The plate at the front of a small robot holds a ball or barrel, then pushes it away over 14 mm. Heights are from the floor, x and y from the upright axis, front at −y, plate home. Millimetres.

- Play piece: 25 across, 10 g, with a steel core. It should centre itself.
- Magnet behind: face at y −27.2, centre 11.8 up. Its two holders, x ±4.2 to 7.3, reach y −28.3 below height 16.9. The wall beside them reaches −27.7.
- Slider: a flat front at y −25, 19 to 25.6 up, with two seats 3.56 wide and 0.8 deep at x ±5.3, 22.3 up. One is slotted sideways by 0.4. 1.7 × 6 screws come from behind through 1.6 of plastic.
- Opening: about 20 wide at height 2.4, 21 at 14 and 22.5 at 25.8; closed above 26.2. The drum round it has a radius of 31.2.

A finger may push with 20 N. 20,000 a year.

The front continues the drum at 31.15 mm radius. An upright hollow, 11.4 mm wide and 1.2 mm deep, has a radius of about 14 mm. A ball or barrel of 12.5 mm radius touches it in the middle and rolls to the centre.

The magnet's pull falls fast with distance, so the wall there is only 1.5 mm. Two grooves in the back, 0.9 mm deep, clear the magnet's holders and keep the crests beside the hollow from getting thick.

Two bosses of 3.5 mm enter the slider's seats and take 4.4 mm of each screw. Upright ribs across the bosses bear on the slider over nearly its full height, against a push at the plate's foot.

The flanks follow the opening with about 0.2 mm of room, and 0.6 mm bevels behind them steer the plate home. PC-ABS takes the knocks, and moulding gives face and bosses together.

CAD program (build123d, mm):

```python
"""Kicker plate. Follows the drum; the upright hollow centres a ball or barrel."""

import math
from build123d import *

FINE_DRAFT = 0.6  # deg, ribs and bosses
PILOT_D = 1.35
PLATE_R, PLATE_BACK, PLATE_ZS, PLATE_HALF_WIDTHS = 31.15, -27.95, (2.4, 14, 25.8), (9.8, 10.3, 11)
HOLLOW_W, HOLLOW_DEPTH, CREST_ROUND, PLATE_EDGE = 11.4, 1.2, 2, 0.2
PLATE_LEAD = 0.6  # bevels behind the flanks steer the plate home into its opening
CARRIER_Y = -25
CARRIER_ZS = (19, 25.6)
CARRIER_SCREW = (5.3, 22.3)
PLATE_BOSS_D = 3.5
PLATE_PILOT = 0.8
UP = (Align.CENTER, Align.CENTER, Align.MIN)


def tan(degrees):
    return math.tan(math.radians(degrees))


def polar(r, bearing):
    return r * math.sin(math.radians(bearing)), -r * math.cos(math.radians(bearing))


def radial(bearing, r=0, z=0):
    """An upright plane that faces outward at a bearing: x across, y up."""
    return Plane((*polar(r, bearing), z), (*polar(1, bearing + 90), 0), (*polar(1, bearing), 0))


def post(places, start, end, d, draft=0.0, mode=Mode.ADD, on=Plane.XY):
    """Round posts or holes from level start to level end; d is the size at the end, and the start is wider by the draft."""
    wide = d + 2 * abs(end - start) * tan(draft)
    low, high = (wide, d) if end > start else (d, wide)
    with Locations(*[on.location * Pos(x, y, min(start, end)) for x, y in places]):
        if draft:
            Cone(low / 2, high / 2, abs(end - start), align=UP, mode=mode)
        else:
            Cylinder(d / 2, abs(end - start), align=UP, mode=mode)


def hole(places, mouth, bottom, d, draft=0.0, on=Plane.XY):
    post(places, mouth, bottom, d, draft, Mode.SUBTRACT, on)


def lead_in(places, mouth, inward, d, size=0.3, on=Plane.XY):
    """A 45 degree chamfer at the mouth of holes; inward is +1 or -1."""
    hole(places, mouth, mouth + inward * size, d, 45, on)


def block(xs, ys, start, end, draft=0.0, mode=Mode.ADD, on=Plane.XY):
    """A rectangular rib or pocket from level start to level end; xs and ys hold at the start, and it narrows by the draft."""
    with BuildSketch(on.offset(start), mode=Mode.PRIVATE) as outline:
        with Locations((sum(xs) / 2, sum(ys) / 2)):
            Rectangle(abs(xs[1] - xs[0]), abs(ys[1] - ys[0]))
    extrude(outline.sketch, abs(end - start), dir=on.z_dir * (1 if end > start else -1), taper=draft, mode=mode)


def both(place):
    return [place, (-place[0], place[1])]


def plate_outline(inset, on):
    """The plate seen from the front, with its flanks drawn in by an inset."""
    with BuildSketch(on, mode=Mode.PRIVATE) as outline:
        with BuildLine():
            flanks = [ThreePointArc(*[(s * (w - inset), z) for w, z in zip(PLATE_HALF_WIDTHS, PLATE_ZS)]) for s in (1, -1)]
            Line(flanks[0] @ 0, flanks[1] @ 0)
            Line(flanks[0] @ 1, flanks[1] @ 1)
        make_face()
    return outline.sketch


x, edge, (screw_x, _) = HOLLOW_W / 2, 12, CARRIER_SCREW
crest, side = -math.sqrt(PLATE_R**2 - x**2), -math.sqrt(PLATE_R**2 - edge**2)
with BuildPart() as plate:
    with BuildSketch() as section:
        with BuildLine():
            RadiusArc((edge, side), (x, crest), PLATE_R)
            ThreePointArc((x, crest), (0, crest + HOLLOW_DEPTH), (-x, crest))
            RadiusArc((-x, crest), (-edge, side), PLATE_R)
            Polyline((-edge, side), (-edge, PLATE_BACK), (-9, PLATE_BACK), (-x - 1, PLATE_BACK - 0.9), (1 - x, PLATE_BACK - 0.9), (-2, PLATE_BACK), (2, PLATE_BACK),
                     (x - 1, PLATE_BACK - 0.9), (x + 1, PLATE_BACK - 0.9), (9, PLATE_BACK), (edge, PLATE_BACK), (edge, side))
        make_face()
        fillet(section.vertices().group_by(Axis.Y)[0], CREST_ROUND)
    extrude(amount=PLATE_ZS[-1])
    chamfer([e for e in plate.edges().group_by(Axis.Z)[-1] if e.geom_type == GeomType.CIRCLE], PLATE_EDGE)
    loft([plate_outline(inset, radial(0, depth - PLATE_BACK)) for inset, depth in ((PLATE_LEAD, 0), (0, PLATE_LEAD), (0, 4))], ruled=True, mode=Mode.INTERSECT)
    # two bosses enter the seats in the slider's front, the carrier, and their upright ribs bear on it over nearly its full height
    post(both(CARRIER_SCREW), 29.2, -CARRIER_Y - PLATE_PILOT, PLATE_BOSS_D, FINE_DRAFT, on=radial(0))
    for s in (1, -1):
        block((s * screw_x - 0.6, s * screw_x + 0.6), (CARRIER_ZS[0] + 0.1, CARRIER_ZS[1] - 0.1), 29.2, -CARRIER_Y, FINE_DRAFT, on=radial(0))
    hole(both(CARRIER_SCREW), -CARRIER_Y - PLATE_PILOT, 29.2, PILOT_D, on=radial(0))
    lead_in(both(CARRIER_SCREW), -CARRIER_Y - PLATE_PILOT, 1, PILOT_D, on=radial(0))

result = plate.part
```
